A vertical stack of bushings, each 4 mm across and 2 mm high, stands beside a press. Your part takes one from the bottom, carries it 59 mm to the press axis, and keeps the rest back.

Measure from the press axis and the table top. The slide runs in a slot 10 mm wide, floor at 33.85, open-ended at 77 mm from the axis. That end face may serve as a stop. A cover closes the slot at height 36, and the stack comes down through it at 59 mm. On the axis the floor has a hole, through which the punch, 3.9 mm across, pushes the bushing down.

An air cylinder of 60 mm stroke pushes with 100 N. Its M5 rod lies at height 36, with its end at 143 mm when drawn back. It makes one trip for every part, 40 or more a minute; 20 machines a year.

Only one bushing may leave, so the blade has to be thinner than a bushing. At about 1.9 mm its top lies 0.1 mm under the bushing it carries. The next one can't drop into the pocket, and rides on the blade until the pocket comes back.

The pocket is a 4.1 mm through hole with a chamfer to catch the bushing, and the punch passes through it. The blade is 9.94 mm wide, which leaves 2.9 mm of steel on each side.

The M5 rod needs more depth than the blade has, so the rear 14 mm is a block 10 mm high on the rod's axis. Its front face meets the slot's end after 59 mm, 1 mm before the cylinder's own end, so position comes from steel on steel and the thin blade doesn't carry the stop's load.

It is milled in one piece from 42CrMo4 and ground where it slides.

A grinding wheel can't leave a sharp corner where the blade meets the block. The blade runs only 0.03 mm above the slot's floor, so a corner radius of 0.3 mm under it would strike the floor's edge and stop the slide 0.17 mm short. The bushing has only 0.1 mm of play in its pocket. So the blade has a groove across its top and another across its underside, right against the block, each 1 mm wide and 0.2 mm deep, for the wheel to run out in. With a corner radius of at most 0.2 mm they stay clear of the floor's edge, and they leave the blade 1.47 mm thick there.

The part in build123d (millimetres):

```python
"""Shuttle."""

from types import SimpleNamespace as Sizes
from typing import NamedTuple
from build123d import *

DOWN = (0, 0, -1)
FRONT = (0, -1, 0)
CUT = Mode.SUBTRACT
PLAY = 0.06  # running clearance, taken off the slide or shaft
Metric = NamedTuple("Metric", [(n, float) for n in "pitch clear bore head high key".split()])
M = {3: Metric(0.5, 3.4, 6.5, 5.5, 3, 2.5), 4: Metric(0.7, 4.5, 8, 7, 4, 3), 5: Metric(0.8, 5.5, 9.5, 8.5, 5, 4),
     6: Metric(1, 6.6, 11, 10, 6, 5), 8: Metric(1.25, 9, 14, 13, 8, 6), 10: Metric(1.5, 11, 18, 16, 10, 8),
     12: Metric(1.75, 13.5, 20, 18, 12, 10), 16: Metric(2, 17.5, 26, 24, 16, 14)}


def both(size):
    return (-size, size)


def axis_at(point, way):
    return Plane(origin=point, z_dir=way).location


BUSHING_D = 4
BUSHING_L = 2
SHUTTLE_CYL = Sizes(bore=16, stroke=60, barrel=17.5, cap=19, high=107, nose=10, pitch=1, nose_l=8, rod=5, out=28, male=15, tail=0, hose=4, grams=85)
SLIDE_W = 10
THREAD_IN = 7
SHUTTLE_H = 36
SHUTTLE_FACE = 171
SHUTTLE_NOSE = 6
POCKET_D = BUSHING_D + 0.1
SHUTTLE_FLOOR, SHUTTLE_T = SHUTTLE_H - BUSHING_L - 0.15, BUSHING_L - 0.1  # thinner than a bushing, it passes under the next one
SHUTTLE_TRAVEL = SHUTTLE_CYL.stroke - 1  # its head stops on the guide's end
SHUTTLE_TAIL, SHUTTLE_HEAD = SHUTTLE_FACE - SHUTTLE_CYL.out + THREAD_IN, 14
RUN_OUT = Sizes(wide=1, deep=0.2)  # grooves against the head, for the grinding wheel; corner radius at most 0.2


def block(x, y, z, mode=Mode.ADD):
    """A box between these limits."""
    with Locations((min(x), min(y), min(z))):
        Box(abs(x[1] - x[0]), abs(y[1] - y[0]), abs(z[1] - z[0]), align=Align.MIN, mode=mode)


def rounds(d, points, way, length, mode=Mode.ADD):
    """Cylinders from these points along a way."""
    with Locations(*[axis_at(point, way) for point in points]):
        Cylinder(d / 2, length, align=(Align.CENTER, Align.CENTER, Align.MIN), mode=mode)


def holes(d, points, way, depth, lead_in=0):
    rounds(d, points, way, depth, CUT)
    if lead_in:
        with Locations(*[axis_at(point, way) for point in points]):
            Cone(d / 2 + lead_in, d / 2, lead_in, align=(Align.CENTER, Align.CENTER, Align.MIN), mode=CUT)


def tapped(d, points, way, depth, pitch=None):
    """Blind threads, with the tap drill's hole beyond them."""
    pitch = pitch or M[d].pitch
    holes(d, points, way, depth)
    holes(d - pitch, points, way, depth + 2 * pitch)


stock = 0

y, x, top = SHUTTLE_TRAVEL, both((SLIDE_W - PLAY) / 2 + stock), SHUTTLE_FLOOR + SHUTTLE_T + stock
with BuildPart() as shuttle:
    block(x, (y - SHUTTLE_NOSE, SHUTTLE_TAIL), (SHUTTLE_FLOOR + PLAY / 2 - stock, top))
    block(x, (SHUTTLE_TAIL - SHUTTLE_HEAD, SHUTTLE_TAIL), (SHUTTLE_H - SLIDE_W / 2, SHUTTLE_H + SLIDE_W / 2))
    face, low = SHUTTLE_TAIL - SHUTTLE_HEAD, SHUTTLE_FLOOR + PLAY / 2
    for z in ((low - stock, low + RUN_OUT.deep), (top - stock - RUN_OUT.deep, top)):
        block(x, (face - RUN_OUT.wide, face), z, CUT)
    holes(POCKET_D, [(0, y, top)], DOWN, 5, 0.4 + stock)
    tapped(SHUTTLE_CYL.rod, [(0, SHUTTLE_TAIL, SHUTTLE_H)], FRONT, THREAD_IN + 1.6)

result = shuttle.part
```
